On the front of a press brake's ram, a smooth band is wanted between two cylinder covers, whose facing sides are 2,232 mm apart and stand 92 mm off the ram. It rides up and down with the ram at up to 60 mm/s and must not rattle or sag when someone leans on it. Four steel blocks, 16 mm square and 200 mm long, are already welded to the ram's face, centred 700 mm either side of the middle. The upper two have their top faces 183 mm above the bottom faces of the lower two. Each has two M5 threads from that outer face, 100 mm apart and 8 mm off the ram. One is needed per machine, 150 a year.

The blocks take vertical screws, so the simplest cover is a channel whose two flanges slip over them. I fold it from one piece of 1.5 mm DC01, laser cut and powder coated. At 150 a year, two bends on a press brake need no special tool.

With the sheet's thickness on both sides of the blocks, it is 186 mm high outside. It stands 70 mm off the ram, so it sits 22 mm behind the faces of the cylinder covers. The flanges stiffen the long face, and the bends have a 4 mm inside radius.

The length is 2,231 mm, which leaves 0.5 mm at each end: the cover drops in between its neighbours without rubbing. Eight 5.5 mm holes, four in each flange, match the M5 threads. The screws stand above and below, so none shows on the front.

The model, in FreeCAD:

```python
"""Cross cover.

x = 0 is the ram's middle. The ram's face is at y = -30, with the front toward -y,
and the bottom faces of the lower blocks are at z = 2011.5.
"""

import FreeCAD as App
import Part
from FreeCAD import Vector

SIDES = (-1, 1)  # left, right
UP = Vector(0, 0, 1)
CLEAR = {3: 3.4, 4: 4.5, 5: 5.5, 6: 6.6, 8: 9, 10: 11, 12: 13.5, 16: 17.5, 24: 26, 30: 32}
RAM_T = 60
CYLINDER_X = 1258
COVER_W = 284
COVER_Z = (1444, 2292)
COVER_T = 1.5
CROSS_Z, CROSS_DEEP = (2010, 2196), 70
CLEAT = 16
COVER_SCREW_X = (-50, 50)
CLEATS = [(s * x, z, way) for x, span in ((CYLINDER_X, COVER_Z), (700, CROSS_Z)) for s in SIDES for z, way in zip(span, SIDES)]


def cleared(points, way, m, depth):
    """Clearance holes for screws of size m."""
    return [Part.makeCylinder(CLEAR[m] / 2, depth, p, way) for p in points]


def block(length, y, span, radius):
    """A block along x from y on, with its two long edges at y rounded."""
    a, b = span
    box = Part.makeBox(length, CROSS_DEEP, b - a, Vector(-length / 2, y, a))
    edges = [e for e in box.Edges if abs(e.CenterOfMass.x) < 0.001 and abs(e.CenterOfMass.y - y) < 0.001]
    return box.makeFillet(radius, edges)


(low, high), back = CROSS_Z, -RAM_T / 2
length = 2 * CYLINDER_X - COVER_W - 1
bend = 4  # inside radius

outer = block(length, back - CROSS_DEEP, (low, high), bend + COVER_T)
inner = block(length, back - CROSS_DEEP + COVER_T, (low + COVER_T, high - COVER_T), bend)
cover = outer.cut(inner)
cover = cover.cut(cleared([Vector(x + u, back - CLEAT / 2, low) for x, z, way in CLEATS if z == low for u in COVER_SCREW_X], UP, 5, high - low))

result = cover
Part.show(result)
```
